- The base of a camera column on a patrol robot: it joins the column to the pedestal below.
- Datum: the column's axis, on the pedestal's top face; x points forward.
- Above stands an eight-sided aluminium tube, 180 mm across its flats, with 18 mm corner cuts and a 3 mm wall.
- The pedestal's top is 4 mm aluminium, 212 mm wide along x and 568 mm long across the robot. It has a 60 mm hole on the axis for cables.
- Bolts must be reached from above, beside the tube.
- Load: a 200 N push from any side, 786 mm above the datum, so 157 N m.
- Outdoors, under a cover. 60 a year.

The moment has to spread from a thin tube into a few bolts. An 8 mm plate of 5052 does this and welds to the aluminium column. It is laser cut to 196 × 250 mm, within the pedestal's width.

Six M8 bolts stand in two rows, 110 mm each side of the axis. That is 20 mm outside the tube's face, which leaves room for the weld and a socket head. In a sideways push, one row holds 157 N m over 235 mm, or 670 N. Between bolts and tube the plate then bears 670 × 20 / 2,090 = 6 MPa. A push from front or rear is harder on the bolts: the two at the far end hold 157 N m over 168 mm, or 935 N, still light for M8.

Inside the tube the plate does little, so a 130 mm square opening saves about 0.35 kg. It leaves a 22 mm ledge inside the wall and lies well clear of the cables' 60 mm hole.

CAD program (build123d, mm):

```python
"""Column foot."""

from build123d import *

UP = (0, 0, 1)
UNDER = (Align.CENTER, Align.CENTER, Align.MAX)
BOTH = (1, -1)
CLEAR = {3: 3.4, 4: 4.5, 5: 5.5, 6: 6.6, 8: 9, 10: 11}  # ISO 273 medium


def at(point, way=UP, x=None):
    """A place whose z points along way: screws and holes go in against it."""
    return Location(Plane(point, x_dir=x, z_dir=way))


COLUMN_PLATE_T = 8
FOOT, FOOT_BOLTS = (196, 250), [(x, s * 110) for s in BOTH for x in (-70, 0, 70)]


def rounded(width, height, radius, plane=Plane.XY):
    with BuildSketch(plane) as sketch:
        RectangleRounded(width, height, radius)
    return sketch.sketch


def on_level(points, z, way=UP):
    return [at((x, y, z), way) for x, y in points]


def holes(places, d, depth):
    with Locations(*places):
        Cylinder(d / 2, depth, align=UNDER, mode=Mode.SUBTRACT)


with BuildPart() as part:
    extrude(rounded(*FOOT, 12), COLUMN_PLATE_T)
    extrude(rounded(130, 130, 30), COLUMN_PLATE_T, mode=Mode.SUBTRACT)
    holes(on_level(FOOT_BOLTS, COLUMN_PLATE_T), CLEAR[8], COLUMN_PLATE_T)

result = part.part
```
